On a robot's wrist this spool turns through ±120° and winds up a braided lead about 5 mm thick, which should not bend tighter than 13 mm, then holds its end and lets the wires down to a motor underneath. With the wrist axis and the spool's lower plane as datum, a steel strap 10 mm wide stands upright with its faces 6 and 8 mm behind the axis and an M3 thread 6.5 mm up; a fixed 39 mm bore surrounds the lowest 1.5 mm, a 72 mm cup holds the outer turns, and a cover lies 13.5 mm up. The lead pulls with a few newtons only, and 150 spools are needed a year.

The lead has to leave the drum's surface and reach the middle without a kink. A curved channel, 6 mm wide and 7.5 mm high on a 17 mm radius, takes it in through the wall. It has a roof, so the other turns meet a smooth 34 mm drum, and a 1.6 mm guide carries its outer wall on like a snail's shell. That guide stands 0.4 mm into the channel, which leaves 5.6 mm for the lead there, and reaches 18.2 mm from the axis, inside the 39 mm bore.

Inside, the lead is tied to a 3 mm bar with a notch for the tie, so a pull ends there and not at the motor's plugs. A relief under the drum lets the wires turn down.

The strap slides into a slot, and one M3 screw from behind grips it through 3 mm of wall. A mould could draw the channel, which is open below, but does not pay for 150 a year, so the spool is printed in ASA, upside down with the channel open upward. At 12.5 mm it clears the cover by 1 mm.

The part in CadQuery (millimetres):

```python
"""J5 cable spool."""

import math
import cadquery as cq

CLEAR = {3: 3.4, 4: 4.5, 5: 5.5, 6: 6.6, 8: 9, 10: 11, 12: 13.5}


def polar(r, degrees, x=0, y=0):
    return x + r * math.cos(math.radians(degrees)), y + r * math.sin(math.radians(degrees))


def oblong(x0, x1, y0, y1, r, height):
    """A block with rounded upright edges, standing on the XY plane."""
    return (
        cq.Workplane("XY")
        .center((x0 + x1) / 2, (y0 + y1) / 2)
        .rect(x1 - x0, y1 - y0)
        .extrude(height)
        .edges("|Z")
        .fillet(r)
    )


def groove(centre, d, width, height, start, sweep):
    """A round-ended slot along an arc, standing on the XY plane."""
    inner, outer = (d - width) / 2, (d + width) / 2
    middle, end = start + sweep / 2, start + sweep
    return (
        cq.Workplane("XY")
        .moveTo(*polar(inner, start, *centre))
        .threePointArc(polar(inner, middle, *centre), polar(inner, end, *centre))
        .threePointArc(polar(width / 2, end + 90, *polar(d / 2, end, *centre)), polar(outer, end, *centre))
        .threePointArc(polar(outer, middle, *centre), polar(outer, start, *centre))
        .threePointArc(polar(width / 2, start - 90, *polar(d / 2, start, *centre)), polar(inner, start, *centre))
        .close()
        .extrude(height)
    )


STRAP_SEAT_X = -42
STRAP_T = 2
STRAP_W = 10
STRAP_RISE = 36
SPOOL_D = 34
SPOOL_WALL = 3
SPOOL_H = 12.5
SPOOL_WINDOW = 16
SPOOL_TIE, BAR_NOTCH = cq.Vector(11, 53.5, -5), (12, 6)  # the lead is tied to a bar inside the drum, at a point in the wrist's coordinates, of which only x is used here; width and depth of the tie's notch
CHANNEL_W, CHANNEL_H, CHANNEL_R, CHANNEL_SWEEP = 6, 7.5, 17, 145  # a roofed channel leads it out through the wall, so the turns meet only a smooth drum
CHANNEL_CENTRE, GUIDE_T, GUIDE_SWEEP = (SPOOL_TIE.x - CHANNEL_R, 1), 1.6, 43  # its outer wall runs on like a snail's shell
SPOOL_RELIEF = (0, 20, 9, 20, 2)  # under the drum, where the lead's ends turn down to the motor
SPOOL_SCREW_Z, SPOOL_GRIP, POST_X = 6.5, 3, STRAP_SEAT_X + STRAP_RISE - STRAP_T

bar = SPOOL_TIE.x - CHANNEL_W / 2
spool = cq.Workplane("XY").circle(SPOOL_D / 2).extrude(SPOOL_H)

# the lead's well outside the bar; the window and the strap's seat inside it
well_r = SPOOL_D / 2 - SPOOL_WALL
well_y = math.sqrt(well_r**2 - bar**2)
well = (
    cq.Workplane("XY")
    .moveTo(bar, -well_y)
    .threePointArc((well_r, 0), (bar, well_y))
    .close()
    .extrude(SPOOL_H)
)
window = oblong(POST_X + STRAP_T, bar - SPOOL_WALL, -SPOOL_WINDOW / 2, SPOOL_WINDOW / 2, 2, SPOOL_H)
seat = cq.Workplane("XY").center(POST_X + STRAP_T, 0).rect(2 * STRAP_T, STRAP_W + 0.4).extrude(SPOOL_H)
spool = spool.cut(well).cut(window.union(seat))

notch = (
    cq.Workplane("XY", origin=(bar - SPOOL_WALL, (SPOOL_WINDOW - BAR_NOTCH[0]) / 2, SPOOL_H - BAR_NOTCH[1]))
    .box(2 * SPOOL_WALL, *BAR_NOTCH, centered=(True, True, False))
)
spool = spool.cut(notch)

centre = (CHANNEL_CENTRE[0], -CHANNEL_CENTRE[1])
channel = groove(centre, 2 * CHANNEL_R, CHANNEL_W, CHANNEL_H, -CHANNEL_SWEEP, CHANNEL_SWEEP - 5)
guide = groove(centre, 2 * CHANNEL_R + CHANNEL_W + GUIDE_T / 2, GUIDE_T, SPOOL_H, -GUIDE_SWEEP, GUIDE_SWEEP)
spool = spool.cut(channel).union(guide)
spool = spool.cut(oblong(*SPOOL_RELIEF, CHANNEL_H / 2))

screw = cq.Workplane("YZ", origin=(POST_X - SPOOL_GRIP, 0, SPOOL_SCREW_Z))
spool = spool.cut(screw.circle(6.2 / 2).extrude(-SPOOL_D / 2))
spool = spool.cut(screw.circle(CLEAR[3] / 2).extrude(SPOOL_GRIP))

result = spool
```
